The frame holds four finger drives in a right robot palm; 200 a year. X points to the thumb, Y to the back, Z up from the wrist.

Fingers stand at X 30, 10, −10, −30; add 0, 2, −0.5, −3.5 to their heights below.

- Finger base: 12 wide, seat at Z 115.3, two M2 screws at X ±2.7, Y 4.
- Lead screw at Y −8.6: 4.5 mm bush in a 3 mm wall, top at Z 78.7, with thrust bearings 8 × 3.5 above and below. Load 300 N.
- Two 2 mm guide rods at X ±3.7, Y −13.1, ending in that wall.
- Motor at Y 0.9, standing upward from Z 74.5: 12 across, 36 long, 4 mm pilot, two M1.6 screws 7.5 apart. Its 1.4 mm lead passes down in front.
- Spine plate at Y 7.5: M2.5 screws at (±20, 79) and (0, 96), 2 mm dowels at (±20, 85). Cover screws, M2, pass at (±20, 90).

Each screw, its guide rods and its motor must stay parallel, so all their seats are cut in one block. It is milled from 6061-T6. Under a thrust washer 300 N gives only about 10 MPa; bending asks more. The outer screws stand 7.5 mm beyond the last rib, on a 3 mm wall that is 9 mm from front to back at the lead's notch. Even without help from the motor's wall it sees 300 × 7.5 / (9 × 3² / 6) ≈ 170 MPa, and 6061-T6 yields at 276.

The shape is a ladder, 71 mm wide. The lower bar has the 3 mm walls for the screws and 2 mm walls for the motors. The upper bar, 4.5 mm high under the seats, carries the finger bases in slots 1 mm deep and 12.1 mm wide, which square them up. The two outer slots run out at the frame's ends, so there the inner shoulder alone squares the base. Three 5 mm ribs at X 20, 0 and −20 join the bars and leave 15 mm for each inner motor. Both bars step with the finger heights.

The motor walls are slotted toward the back, so a motor slides in sideways after its screw. Notches 1.6 mm wide take the leads. One dowel has a round hole; the other has a slot 2.45 mm long that points to it, so a small error in their distance doesn't matter.

CAD program (CadQuery, mm):

```python
"""Right frame. A ladder: the lower bar seats four screws in front and their motors behind, the upper bar four knuckle bases."""

import math
import cadquery as cq

FINGERS = {"index": (30, 0), "middle": (10, 2), "ring": (-10, -0.5), "little": (-30, -3.5)}  # x, rise of the knuckle
PITCH = {1.6: 0.35, 2: 0.4, 2.5: 0.45, 3: 0.5, 3.5: 0.794, 8: 1}  # 3.5 is the lead screws' No. 6-32 UNC, which is steep for its size and still locks itself
CLEARANCE = {1.6: 1.8, 2: 2.2, 2.5: 2.7, 3: 3.2, 5: 5.5}
SUNK_HEAD = {1.6: 3, 2: 4.48, 2.5: 5.6, 3: 6.72}  # ISO 10642; the smallest ISO 7046
PIN_RUN = 2.05
LEAD_IN = 0.3
GEARHEAD_D = 10
PILOT_D = 4
MOTOR_HOLES = 7.5
MODULE = 0.5
GEAR_GAP = 0.3
GEARS = {"Finger pinion": (14, 0.3), "Finger gear": (24, -0.3)}  # teeth, profile shift
FINGER_GEARS = ("Finger pinion", "Finger gear")  # on the motor, on the screw
CENTRES = MODULE * sum(GEARS[gear][0] for gear in FINGER_GEARS) / 2
THRUST_H = 3.5
THRUST_ROOM = 8.6
SCREW_L = 26.5
WALL_T = 3
MOTOR_WALL = 2
SCREW_BUSH_D = 4.5
WALL_END = THRUST_H + WALL_T  # this and the next two: from the face of the screw's collar, away from its thread
GEAR_AT = WALL_END + THRUST_H
MOTOR_AT = GEAR_AT - GEAR_GAP - MOTOR_WALL
KNUCKLE_Y, KNUCKLE_Z = -5, 129
ROD_X = -8.1
SCREW_X = -3.6
MOTOR_X = SCREW_X + CENTRES
CORNER_R = 2.1
BASE_W = 12
BASE_BOTTOM = -20
BASE_FACE = 3.4
LUG_BOTTOM = -13.7
BASE_SCREWS = (9, 2.7)
GUIDE_Z = 3.7
COLLAR_Y = BASE_BOTTOM - 0.3 - SCREW_L
FRAME_FRONT, FRAME_STEP, FRAME_BACK, FRAME_HALF, RIB_W, RIB_STUB, WINDOW_R, STEP_R = -15.3, -7.4, 7.5, 35.5, 5, 3, 2.6, 4.1
RIBS = (20, 0, -20)
RIB_FRONT, MOTOR_POCKET = KNUCKLE_Y + BASE_FACE, KNUCKLE_Y + MOTOR_X - GEARHEAD_D / 2 - 0.2
CROSSBAR_H, CROSSBAR_SLOT, FRAME_CORNER, SLOT_PLAY = 4.5, 1, 3, 0.1
LEAD_NOTCH, LEAD_NOTCH_W, LEAD_NOTCH_DEPTH = 6.6, 1.6, 2
FRAME_SCREWS = [(20, 79), (0, 96), (-20, 79)]
FRAME_DOWELS = [(20, 85), (-20, 85)]
DOWEL_SLOT_L, DOWEL_SLOT_DEPTH = 2.45, 3.5  # the frame is placed by its first dowel; the second lies in a slot that points to the first, and only clocks it
SHELL_SCREWS = [(20, 90), (-20, 90)]  # x, z
SHELL_PASSAGE = 2.4
CARRIER_THREAD = 6.7
NEST_PLAY = 0.3


def tapped(d, depth):
    """A blind thread along -Y, drilled two pitches deeper."""
    core, floor = (d - PITCH[d]) / 2, -depth - 2 * PITCH[d]
    profile = [(0, 0), (d / 2, 0), (d / 2, -depth), (core, -depth), (core, floor), (0, floor - 0.36 * core)]
    return cq.Workplane("XY").polyline(profile).close().revolve(360, (0, 0), (0, 1))


def facing(at, up):
    """A workplane that looks up (1) or down (-1)."""
    return cq.Workplane(cq.Plane(at, (1, 0, 0), (0, 0, up)))


FAR = 150


def block(x=(-FAR, FAR), y=(-FAR, FAR), z=(-FAR, FAR)):
    """All that lies between the given bounds."""
    return cq.Workplane("XY").box(x[1] - x[0], y[1] - y[0], z[1] - z[0], centered=False).translate((x[0], y[0], z[0]))


def groove(x, y, width, z):
    """A slot along Y whose round ends are centred at the two y."""
    return (
        cq.Workplane("XY", origin=(x, sum(y) / 2, z[0]))
        .slot2D(y[1] - y[0] + width, width, 90)
        .extrude(z[1] - z[0])
    )


def about(width, middle=0):
    return middle - width / 2, middle + width / 2


def seat_z(rise, along=THRUST_H):
    """The height of what lies so far along a finger's drive."""
    return KNUCKLE_Z + rise + COLLAR_Y - along


def crossbar_z(rise):
    return KNUCKLE_Z + rise + LUG_BOTTOM


STUB_TOP = seat_z(max(rise for _, rise in FINGERS.values())) + RIB_STUB


def stepped(height, half=FRAME_HALF):
    """An edge across the frame that steps at each rib from one finger's height to the next."""
    ends = [-half, *(x + k * RIB_W / 2 for x in sorted(RIBS) for k in (-1, 1)), half]
    return [(x, height(rise)) for x, rise in zip(ends, [rise for _, rise in sorted(FINGERS.values()) for _ in range(2)])]


def stepped_bar(points, y, depth):
    """A bar from y toward the front, rounded at its steps."""
    return (
        cq.Workplane("XZ", origin=(0, y, 0))
        .polyline(points)
        .close()
        .extrude(depth)
        .edges("|Y")
        .edges("not (<X or >X)")
        .fillet(STEP_R)
    )


def frame_bays():
    """For each finger: its x and rise, the sides of its window, and the x of its lead's notch."""
    ribs = sorted(RIBS)
    return [(x, rise, (a + RIB_W / 2, b - RIB_W / 2), x - math.copysign(LEAD_NOTCH, x)) for (x, rise), a, b in zip(sorted(FINGERS.values()), [-FAR] + ribs, ribs + [FAR])]


screw, motor = KNUCKLE_Y + SCREW_X, KNUCKLE_Y + MOTOR_X

bottom_edge = stepped(lambda rise: seat_z(rise, MOTOR_AT + MOTOR_WALL))
top_edge = stepped(lambda rise: crossbar_z(rise) + CROSSBAR_SLOT)
frame = stepped_bar(bottom_edge + top_edge[::-1], FRAME_BACK, FRAME_BACK - FRAME_FRONT).edges("|Z").fillet(FRAME_CORNER)
frame = frame.cut(block(y=(-FAR, RIB_FRONT), z=(STUB_TOP, FAR)))
wall_edge = stepped(lambda rise: seat_z(rise, WALL_END), FAR)
frame = frame.cut(stepped_bar([(FAR, 0), *wall_edge[::-1], (-FAR, 0)], FRAME_STEP, FAR))

for x, rise, sides, notch_x in frame_bays():
    wall, under, face, bottom = (seat_z(rise, along) for along in (THRUST_H, WALL_END, MOTOR_AT, MOTOR_AT + MOTOR_WALL))
    base = crossbar_z(rise)
    ceiling = base - CROSSBAR_H
    frame = (
        frame
        .cut(block(x=sides, z=(wall, ceiling)).edges("|Y").fillet(WINDOW_R))
        .cut(block(x=sides, y=(MOTOR_POCKET, FAR), z=(face, ceiling)).edges("|Y").fillet(WINDOW_R))
        .cut(block(x=about(BASE_W + SLOT_PLAY, x), z=(base, FAR)))
        .cut(block(x=about(THRUST_ROOM, x), y=(-FAR, screw + THRUST_ROOM / 2 + NEST_PLAY), z=(-FAR, under)).edges("|Z").fillet(CORNER_R))
        .cut(groove(x, (motor, FAR), PILOT_D + SLOT_PLAY, (bottom, face)))
        .cut(groove(notch_x, (-FAR, FRAME_FRONT + LEAD_NOTCH_DEPTH - LEAD_NOTCH_W / 2), LEAD_NOTCH_W, (0, FAR)))
    )
    frame = (
        frame
        .copyWorkplane(facing((x, screw, under), -1))
        .pushPoints([(0, 0)])
        .cskHole(SCREW_BUSH_D, SCREW_BUSH_D + 2 * LEAD_IN, 90, WALL_T)
        .copyWorkplane(facing((x, motor, bottom), -1))
        .pushPoints([(k * MOTOR_HOLES / 2, 0) for k in (-1, 1)])
        .cskHole(CLEARANCE[1.6], SUNK_HEAD[1.6] + 0.04, 90, MOTOR_WALL + 0.5)
        .copyWorkplane(facing((x, KNUCKLE_Y + ROD_X, wall), 1))
        .pushPoints([(k * GUIDE_Z, 0) for k in (-1, 1)])
        .cskHole(PIN_RUN, PIN_RUN + 2 * LEAD_IN, 90, WALL_T)
        .copyWorkplane(facing((x, KNUCKLE_Y + BASE_SCREWS[0], base), 1))
        .pushPoints([(k * BASE_SCREWS[1], 0) for k in (-1, 1)])
        .hole(2, CROSSBAR_H)
    )

depth = FRAME_BACK - RIB_FRONT
for x, z in FRAME_SCREWS:
    frame = frame.cut(tapped(2.5, CARRIER_THREAD).translate((x, FRAME_BACK, z)))
back = cq.Workplane("ZX", origin=(0, FRAME_BACK, 0))
frame = (
    frame
    .copyWorkplane(back)
    .pushPoints([(z, x) for x, z in FRAME_DOWELS[:1]])
    .cskHole(PIN_RUN, PIN_RUN + 2 * LEAD_IN, 90, depth)
    .copyWorkplane(back)
    .pushPoints([(z, x) for x, z in SHELL_SCREWS])
    .hole(SHELL_PASSAGE, depth)
)

x, z = FRAME_DOWELS[1]
dowel_slot = cq.Workplane("XZ", origin=(x, FRAME_BACK, z)).slot2D(DOWEL_SLOT_L, PIN_RUN).extrude(DOWEL_SLOT_DEPTH)
rim = cq.selectors.BoxSelector(
    (x - PIN_RUN, FRAME_BACK - LEAD_IN, z - PIN_RUN),
    (x + PIN_RUN, FRAME_BACK + LEAD_IN, z + PIN_RUN),
)
result = frame.cut(dowel_slot).edges(rim).chamfer(LEAD_IN)
```
